Inside a small robot's chest, one part ties arms, neck and electronics to the spine. Datum: where the spine's axis meets the shoulder axis; x across, mm.

- Spine: tube 25 thick, ending 49 below the datum, with a 6.1 hole in its back at −64.5. A clamp plate in front pulls on two M5 at x ±17, same height.
- Each shoulder: a hub in two 17 × 30 × 7 bearings, 1.3 apart, from x 46.1 to 61.4. Its servo, 45 × 25 × 32, is centred at x ±26 and reaches from 11 above the datum to 34 below; the M2 holes at the far end of its back lie at x ±15 and ±37, height −27. Arm loads must not reach the servo.
- Worst load: 50 N down on the hand, x 258.
- At height 0: the neck servo's ears, with its shaft on the spine's axis, its 22.8 × 12.2 body centred 5.3 ahead and its M2 screws 8.6 behind and 19.2 ahead; and the neck plate's two legs, x ±6.5, 24.5 ahead.
- Back shell: two screws at x ±19, height −76.
- Circuit board behind: 76 × 52, centred at −17, on four M2 screws at x ±34, heights 0 and −34.
- Arms' leads: a cable tie on each side, x ±42, height −41.
- Room: chest shell, 113 × 71 inside, with 36.8 holes at the shoulders.
- 3,000 a year.

The outer shoulder bearing carries 50 N × 208/8.3 = 1.25 kN, so everything starts from two stout lugs. They are 36 mm across and taper to 35.4 mm at the mouth, which leaves at least 2.7 mm round the bearings and passes the shell's holes. A groove between the outer rings takes a circlip, so a pull on the arm ends in the lug. Each servo is screwed on only by its far end, and so follows the bearings.

A plate 13 mm behind the spine's axis joins the lugs. It is 3 mm thick low down and 4 mm where it carries the shoulders. A cross rib stiffens it, with ends that slope into the plate to avoid a sharp step. Two vees take the clamp's pull on the tube, and a 5.8 mm peg in the tube's hole sets height and direction.

Lugs, vees, a shelf for the neck and board posts in one piece suit die casting in A380, with slides for lugs and shelf. The bearing seats are then bored.

The model, in CadQuery:

```python
"""Chest chassis. The brief's datum lies at (0, 0, 420); z runs up, and ahead is -y."""

import math
import cadquery as cq

SHOULDER_Z = 420
ROLL_X = 90
BEARING_PRESS = 0.014
LEAD_IN = 0.5
CAST_DRAFT = 2
RIB_DRAFT = 1.5
TUBE_D = 25
TUBE_WALL = 3
TUBE_TOP = 371
CHASSIS_PEG = 5.8
PEG_END = TUBE_D / 2 - TUBE_WALL + 0.5
BACK_SCREWS = [(-19, 344), (19, 344)]
NECK_LEGS = [(-6.5, -24.5), (6.5, -24.5)]
CHASSIS_T, CHASSIS_FACE, CHASSIS_LOW, CHASSIS_WAIST, CHASSIS_RIB_Z = 3, TUBE_D / 2 + 0.5, 339, (23.5, 378), 382.5
YOKE_T = 4  # the plate is thicker above the ties, where it carries the shoulders
SHELF_Z, SHELF, SHELF_DRAFT, VEE_Y, VEE_X, VEE_L = 420, (19.4, 28.5), 0.7, 4.5, 16, 10
SPINE_CLAMP_Z = 355.5
SPINE_SCREW_X = 17
SPINE_BOSS = 6.5
SHOULDER_BEARING, LUG_D, LUG_FLOOR, LUG_STEP = (17, 30, 7), 36, 27, 51.5  # two 6903 a side
GROOVE_D = 31.4
CIRCLIP_GROOVE = 1.3
ROBOT_BOARD_Z = 403
STANDOFF = 4
TIE_X = 42
TIE_SLOT = (4, 381, 384.2)
ROBOT_SCREWS = [(x, z) for x in (-34, 34) for z in (-17, 17)]
MICRO = (22.8, 12.2, 22.7)
MICRO_AXIS = 6.1
MICRO_HOLES = (8.6, -19.2)
SERVO = (45, 25, 32)
HORN_Z = 20
SIDE_SCREWS = [(x, z) for x in (6, 27) for z in (-11, 11)]
FORK_BACK = 27
HUB_L = 17
HORN_GAP = 0.1
CHEST_SERVO_X = ROLL_X - FORK_BACK - HUB_L - HORN_Z
BEARING_X, LUG_DEPTH = CHEST_SERVO_X + HORN_Z + HORN_GAP, 2 * SHOULDER_BEARING[2] + CIRCLIP_GROOVE

CHASSIS_BACK, YOKE_BACK, LUG_END, LUG_BORE = CHASSIS_FACE + CHASSIS_T, CHASSIS_FACE + YOKE_T, BEARING_X + LUG_DEPTH, SHOULDER_BEARING[1] - BEARING_PRESS
ROOT = CHASSIS_FACE + 0.5  # ribs and bosses start inside the plate
SERVO_PADS = [(s * (CHEST_SERVO_X + z), SHOULDER_Z - x) for s in (-1, 1) for x, z in SIDE_SCREWS[2:]]  # only the servo's far end is held, so it follows the bearings
SPINE_SCREWS, BOARD_POSTS = [(s * SPINE_SCREW_X, SPINE_CLAMP_Z) for s in (-1, 1)], [(x, ROBOT_BOARD_Z + z) for x, z in ROBOT_SCREWS]
GROOVE_X = BEARING_X + SHOULDER_BEARING[2]


def slope(angle):
    return math.tan(math.radians(angle))


def posts(spots, d, tip, draft):
    """Round bosses on the plate, d across at the tip, widening by draft toward the root."""
    length, way = abs(ROOT - tip), cq.Vector(0, math.copysign(1, ROOT - tip), 0)
    return cq.Workplane("XZ").newObject(
        [cq.Solid.makeCone(d / 2, d / 2 + length * slope(draft), length, cq.Vector(x, tip, z), way) for x, z in spots]
    )


def rib(a, b, thick, tip, draft):
    """A drafted wall from a to b, thick at its root."""
    width, height = abs(b[0] - a[0]) or thick, abs(b[1] - a[1]) or thick
    inset = 2 * abs(ROOT - tip) * slope(draft)
    return (
        cq.Workplane("XZ", origin=((a[0] + b[0]) / 2, ROOT, (a[1] + b[1]) / 2))
        .rect(width, height)
        .workplane(offset=ROOT - tip)
        .rect(width - inset, height - inset)
        .loft(ruled=True)
    )


def ramp(*sections):
    """A drafted block that runs along y, from rectangles (y, xs, zs)."""
    wires = [
        cq.Wire.makePolygon([cq.Vector(x0, y, z0), cq.Vector(x1, y, z0), cq.Vector(x1, y, z1), cq.Vector(x0, y, z1)], close=True)
        for y, (x0, x1), (z0, z1) in sections
    ]
    return cq.Workplane(obj=cq.Solid.makeLoft(wires, True))


def lathe(points):
    """A solid turned about the shoulder's axis from its outline of (x, radius)."""
    return cq.Workplane("XY", origin=(0, 0, SHOULDER_Z)).polyline(points).close().revolve(360, (0, 0), (1, 0))


def upright(points, low, high):
    return cq.Workplane("XY", origin=(0, 0, low)).polyline(points).close().extrude(high - low)


def horseshoe(radius, y, wider, start, end):
    """Half round on the side away from y, and running on to y."""
    return (
        cq.Workplane("YZ", origin=(start, 0, SHOULDER_Z))
        .moveTo(0, -radius)
        .threePointArc((-math.copysign(radius, y), 0), (0, radius))
        .lineTo(y, radius + wider)
        .lineTo(y, -radius - wider)
        .close()
        .extrude(end - start)
    )


def both(shape):
    return shape.union(shape.mirror("YZ"))


def lug_bore():
    r = LUG_BORE / 2
    return lathe([(BEARING_X, 0), (BEARING_X, r), (LUG_END - LEAD_IN, r), (LUG_END, r + LEAD_IN), (LUG_END + 1, r + LEAD_IN), (LUG_END + 1, 0)])


def servo_window():
    width, length, height = MICRO[1] + 0.3, MICRO[0] + 0.3, CHASSIS_T + 2
    flare = 2 * height * slope(1.5)
    return (
        cq.Workplane("XY", origin=(0, MICRO_AXIS - MICRO[0] / 2, SHELF_Z - CHASSIS_T - 1))
        .rect(width, length)
        .workplane(offset=height)
        .rect(width + flare, length + flare)
        .loft(ruled=True)
    )


def half_casting():
    """The bearing lug, vees and ribs of one side."""
    r, servo_end = LUG_D / 2, CHEST_SERVO_X + SERVO[2] / 2
    flare, vee = (CHASSIS_BACK - 0.5) * slope(1.5), TUBE_D / 2 * math.sqrt(2)
    half = horseshoe(r, CHASSIS_BACK - 0.5, flare, servo_end, LUG_STEP).intersect(
        upright([(servo_end + 0.4, 20), (servo_end + 1, -20), (70, -20), (70, 20)], 400, 440)
    )
    half = half.union(lathe([(servo_end + 1.5, 0), (servo_end + 1.5, r - 0.1), (LUG_STEP, r - 0.1), (LUG_END, r - 0.3), (LUG_END, 0)]))
    horn_way = horseshoe(LUG_FLOOR / 2, -20, 0.4, servo_end, BEARING_X + 2).intersect(
        upright([(40, 20), (BEARING_X + 0.4, 20), (BEARING_X + 1, -20), (40, -20)], 400, 440)
    )
    half = half.cut(horn_way)  # the horn slides in from the front
    half = half.union(rib((CHEST_SERVO_X, SHOULDER_Z + r - 1.8), (servo_end + 2, SHOULDER_Z + r - 1.8), 2.8, VEE_Y + 1, RIB_DRAFT))
    for z in (CHASSIS_LOW + 0.5, TUBE_TOP - VEE_L):
        half = half.union(ramp((ROOT, (vee - ROOT, VEE_X), (z, z + VEE_L)), (VEE_Y, (vee - VEE_Y, VEE_X - 0.4), (z + 0.4, z + VEE_L - 0.4))))
    half = half.union(rib((VEE_X - 1.7, TUBE_TOP - 2), (VEE_X - 1.7, CHASSIS_RIB_Z), 2.8, VEE_Y + 0.5, RIB_DRAFT))
    return half.union(
        ramp((ROOT, (6.7, 9.5), (SHELF_Z - 12, SHELF_Z - 1)), (-MICRO[0] + MICRO_AXIS, (7.1, 9.1), (SHELF_Z - CHASSIS_T - 0.5, SHELF_Z - 1)))
    )  # gusset under the shelf


def chassis_casting():
    """A ribbed plate with two vees and a peg for the spine, a bearing lug for each shoulder and a shelf for the neck's servo."""
    r, (waist, low) = LUG_D / 2, CHASSIS_WAIST
    outline = [(waist, CHASSIS_LOW), (waist, low - 5), (waist + 5, low), (TIE_X + 5, low), (LUG_STEP, SHOULDER_Z - r - 3), (LUG_STEP, SHOULDER_Z + r + 1), (CHEST_SERVO_X - 2, SHOULDER_Z + r + 1), (SHELF[0] / 2 + 3, SHELF_Z)]
    rib_end, rib_tip = TIE_X - 4, VEE_Y - 1
    run_out = upright([(-rib_end, ROOT), (-VEE_X, rib_tip), (VEE_X, rib_tip), (rib_end, ROOT)], low, SHOULDER_Z)  # the cross rib's ends slope into the plate

    def shelf(y):
        x = SHELF[0] / 2 - (ROOT - y) * slope(SHELF_DRAFT)
        return y, (-x, x), (SHELF_Z - CHASSIS_T - (y - NECK_LEGS[0][1]) * slope(SHELF_DRAFT), SHELF_Z)

    thinning = cq.Workplane("XY", origin=(-LUG_STEP, CHASSIS_BACK, CHASSIS_LOW)).box(
        2 * LUG_STEP, YOKE_BACK - CHASSIS_BACK, TIE_SLOT[1] - CHASSIS_LOW, centered=False
    )
    tie_slot = cq.Workplane("XY", origin=(TIE_X - TIE_SLOT[0] / 2, 10, TIE_SLOT[1])).box(
        TIE_SLOT[0], 10, TIE_SLOT[2] - TIE_SLOT[1], centered=False
    )
    return (
        cq.Workplane("XZ", origin=(0, CHASSIS_FACE, 0))
        .polyline(outline + [(-x, z) for x, z in outline[::-1]])
        .close()
        .extrude(-YOKE_T)
        .cut(thinning)
        .union(both(half_casting()))
        .union(ramp(shelf(ROOT), shelf(-SHELF[1])))
        .union(rib((-rib_end, CHASSIS_RIB_Z), (rib_end, CHASSIS_RIB_Z), 2.8, rib_tip, RIB_DRAFT).intersect(run_out))
        .union(posts(SERVO_PADS, 6, SERVO[1] / 2, 10))
        .union(posts(BACK_SCREWS, 7, CHASSIS_FACE - 3, CAST_DRAFT))
        .union(posts(SPINE_SCREWS, 9.4, CHASSIS_BACK + SPINE_BOSS, CAST_DRAFT))
        .union(rib(*SPINE_SCREWS, 4.4, CHASSIS_BACK + SPINE_BOSS - 0.5, CAST_DRAFT))
        .union(posts([(0, SPINE_CLAMP_Z)], CHASSIS_PEG, PEG_END, CAST_DRAFT))
        .union(posts(BOARD_POSTS, 5, CHASSIS_BACK + STANDOFF, CAST_DRAFT))
        .cut(both(lug_bore()))
        .cut(servo_window())
        .cut(both(tie_slot))  # for the ties on the arms' leads
    )


groove = cq.Workplane("YZ", origin=(GROOVE_X, 0, SHOULDER_Z)).circle(GROOVE_D / 2).extrude(CIRCLIP_GROOVE)
chassis = chassis_casting().cut(both(groove))
for spots, d in ((SERVO_PADS, 2.4), (SPINE_SCREWS, 5), (BACK_SCREWS, 3), (BOARD_POSTS, 2)):
    chassis = chassis.cut(cq.Workplane("XZ", origin=(0, 9, 0)).pushPoints(spots).circle(d / 2).extrude(-15))
for spots, d in (([(0, y) for y in MICRO_HOLES], 2), (NECK_LEGS, 3.2)):
    chassis = chassis.cut(cq.Workplane("XY", origin=(0, 0, SHELF_Z - 5)).pushPoints(spots).circle(d / 2).extrude(6))

result = chassis
```
